- Left wall of a tape drive's cartridge loader; 50,000 a year.
- Datum: its inner face (outward positive), the front panel's rear edge (y), the deck's top (z).
- Two 3 mm carrier pins start at y 21 and 42, z 21.7. They run back 29.5 mm, then down 12.8 mm. Slots at 45 degrees in a slide push them, at worst upward with 40 N, shared with the other wall.
- That slide runs 2.35 mm outside the datum face. Its top is at z 25.4, and its skid's underside at z 2.2.
- Deck: slots 5.3 x 2.4 mm at y 14 and 44; M2 threads 13.4 mm out at y 24 and 64.
- A 1.5 mm shaft crosses at y 53.5, z 1.95. It carries a 7.7 mm pinion just outside this wall.
- The drive bay's M3 screws may come in to 13.2 mm from the datum face, at y 47.4, z 3 and 14.8.
- A cross bar is screwed to the outside at y 70.5 and 77.5, z 28.1.
- The cartridge's lid must be held up at y 76 to 82, z 15.6.
- Light passes at y 64, z 10.8. A 3 mm sensor looks in at y 45.4, z 28.4.
- A lever pivots outside at y 29, z 28.2. Its top edge, at z 29.4, needs a stop at y 16.
- The front door's 1.8 mm pin lies at y -2.6, z 15.6, in a seat in the front panel that is open to the rear. This wall must shut it.

Steel pins slide in this wall on every load, so it is moulded in acetal, which needs no grease. The pins press lightly: 40 N over four pins is 10 N each. A 3 mm pin touches the flat side of its track only along a line, 2.2 mm long, where the pressure peaks at about 55 MPa. Acetal that yields at 65 MPa bears about 108 MPa in such a contact.

The tracks are 3.2 mm wide. The rear pin has to cross the front pin's drop, so a ramp 0.8 mm deep behind that drop lifts it back onto the track.

A rail along the top reaches 10.2 mm outward. It keeps the slide down with 0.2 mm of play, takes the bar's screws and carries the lever's pivot. Pockets between ribs keep its walls thin.

Two keys drop into the deck's slots and locate the wall, while the feet only clamp it. The feet's screw slots are open outward, so they form in the same mould direction as the tracks. A ledge reaches 5.3 mm inward under the lid.

The model, in CadQuery:

```python
"""Left guide. A side guide; x = 0 is its inner face, and outward is -x. The deck's top is at z = 7.6, not 0."""

import cadquery as cq

SHEET = 1
BEZEL_D = 5
WALL = 2
DRAFT = 1
BASE = 0.6
INNER = WALL - BEZEL_D
MOUNT_Y = (47.4, 126.6)
MOUTH_Z = (23.6, 39.3)
DOOR_PIN = 1.8
DOOR_FACE = 0.4
DOOR_AXIS = (INNER + DOOR_FACE, MOUTH_Z[0] - DOOR_FACE)  # so placed, the open door lies flush with the mouth's floor
PILOT = 1.7
UNDER = BASE + 6
DECK = UNDER + SHEET
PIN_HOLE = 3.2
KNURL_HOLE = 1.98
TRACK_Y, TRACK_Z, RUN_IN, DROP = (21, 42), 29.3, 29.5, 12.8  # the ejected cartridge stands 10 proud, and the carrier ends 0.2 below the seated cartridge
TRACK_R = 1.8
GUIDE_T = 2.2
GUIDE_END = 76
GUIDE_TOP = 39.2
RAIL_Z = 33.2
FOOT_T = 2
RIM, FOOT_X = 10.2, 13.4
FOOT_Y, KEY_Y, EYE, CARTRIDGE_EYE = (24, 64), (14, 44), (64, 18.4), (45.4, 36)
BAR_SCREW_Z = 35.7
BAR_SCREW_Y = (70.5, 77.5)
TIE_Y, TIE_Z, TIE_D = 53.5, 9.55, 1.5  # the shaft that ties both slides together
OPENER = (29, 35.8)
OPENER_PEG = (16, 37.8)


def upright(x=0):
    """A workplane parallel to the guide, with y and z as its axes."""
    return cq.Workplane("YZ", origin=(x, 0, 0))


def boss(points, d, x0, x1, draft=0):
    """Round bosses or holes from x0 to x1, narrowing toward x1."""
    return upright(x0).pushPoints(points).circle(d / 2).extrude(x1 - x0, taper=draft)


def outline(points, radius):
    """A polygon with rounded corners."""
    return cq.Sketch().polygon([*points, points[0]]).vertices().fillet(radius)


end = GUIDE_END + 6

body = (
    upright()
    .polyline([(6, DECK), (end, DECK), (end, GUIDE_TOP), (0.2, GUIDE_TOP), (0.2, 18.8), (6, 18.8)])
    .close()
    .extrude(-GUIDE_T)
)
body = body.union(upright().pushPoints([(y, DECK) for y in KEY_Y]).rect(5, 1.8).extrude(-GUIDE_T))
# shuts the seat of the door's pin
body = body.union(
    upright()
    .center(DOOR_AXIS[0] + DOOR_PIN / 2 + 0.1 + 1, DOOR_AXIS[1])
    .rect(2, DOOR_PIN - 0.2)
    .extrude(-GUIDE_T)
)

bend_out, bend_in = TRACK_R + PIN_HOLE / 2, TRACK_R - PIN_HOLE / 2
for y in TRACK_Y:
    track = (
        upright()
        .moveTo(y, TRACK_Z + PIN_HOLE / 2)
        .lineTo(y + RUN_IN - TRACK_R, TRACK_Z + PIN_HOLE / 2)
        .tangentArcPoint((bend_out, -bend_out))
        .lineTo(y + RUN_IN + PIN_HOLE / 2, TRACK_Z - DROP)
        .tangentArcPoint((-PIN_HOLE, 0))
        .lineTo(y + RUN_IN - PIN_HOLE / 2, TRACK_Z - TRACK_R)
        .tangentArcPoint((-bend_in, bend_in))
        .lineTo(y, TRACK_Z - PIN_HOLE / 2)
        .tangentArcPoint((0, PIN_HOLE))
        .close()
        .extrude(-GUIDE_T)
    )
    body = body.cut(track)

# leads the rear pin over the front one's drop
first, floor = TRACK_Y[0] + RUN_IN, TRACK_Z - PIN_HOLE / 2
body = body.cut(
    upright()
    .polyline([(first, floor), (first, floor - 1.2), (first + 4.5, floor)])
    .close()
    .extrude(-GUIDE_T)
)
body = body.cut(boss([EYE], 3, 0, -GUIDE_T))
body = body.cut(boss([(TIE_Y, TIE_Z)], TIE_D + 0.2, 0, -GUIDE_T))

rail = (
    upright(-GUIDE_T)
    .polyline([(0.2, RAIL_Z), (end, RAIL_Z), (end, GUIDE_TOP), (0.2, GUIDE_TOP)])
    .close()
    .extrude(GUIDE_T - RIM, taper=0.6)
)
body = body.union(rail).faces("<X").edges(">Z").chamfer(0.6)

stations = (-0.5, 16, OPENER[0], CARTRIDGE_EYE[0], *BAR_SCREW_Y, end + 0.7)
rib = {16: 0.9, CARTRIDGE_EYE[0]: 3.2}
for a, b in zip(stations, stations[1:]):
    if b - a > 6.5:
        y0, y1 = a + rib.get(a, 2.3), b - rib.get(b, 2.3)
        z0, z1 = RAIL_Z + 1.7, GUIDE_TOP - 1.7
        pocket = outline([(y0, z0), (y1, z0), (y1, z1), (y0, z1)], 0.6)
        body = body.cut(upright(-RIM).placeSketch(pocket).extrude(RIM - GUIDE_T, taper=DRAFT))
body = body.cut(boss([(y, BAR_SCREW_Z) for y in BAR_SCREW_Y], PILOT, -RIM, 6.7 - RIM))

for a, b in ((6, MOUNT_Y[0] - 2.2), (TIE_Y + 4.2, end)):
    foot = (
        upright(-GUIDE_T)
        .polyline([(a, DECK), (b, DECK), (b, DECK + FOOT_T + 0.1), (a, DECK + FOOT_T + 0.1)])
        .close()
        .extrude(-(RIM + 5.2 - GUIDE_T), taper=0.5)
    )
    body = body.union(foot)
body = body.cut(
    cq.Workplane("XY", origin=(0, 0, DECK))
    .pushPoints([(-(FOOT_X + RIM + 6) / 2, y) for y in FOOT_Y])
    .slot2D(RIM + 6 - FOOT_X + 2.3, 2.3)
    .extrude(3)
)

body = body.union(
    upright()
    .polyline([(78.2, DECK), (end, DECK), (end, 37), (80, 37), (78.2, 30)])
    .close()
    .extrude(2.1)
)
# the ledge that holds the lid up as the cartridge drops
ledge = outline(
    [(75.8, DECK + 0.2), (77.8, DECK + 0.2), (77.8, 21.2), (end - 0.2, 21.2), (end - 0.2, 23.2), (75.8, 23.2)],
    0.4,
)
body = body.union(upright().placeSketch(ledge).extrude(5.3, taper=DRAFT))

for d, start, stop in ((4.2, -RIM, -5.2), (2.95, -5.2, -0.8), (1, -0.8, 0)):  # the cartridge sensor's seat
    body = body.cut(boss([CARTRIDGE_EYE], d, start, stop, 0.6))
body = body.cut(boss([OPENER], KNURL_HOLE, -RIM, 4 - RIM))
body = body.union(boss([OPENER_PEG], 1.6, -RIM, -RIM - 1.2))

result = body
```
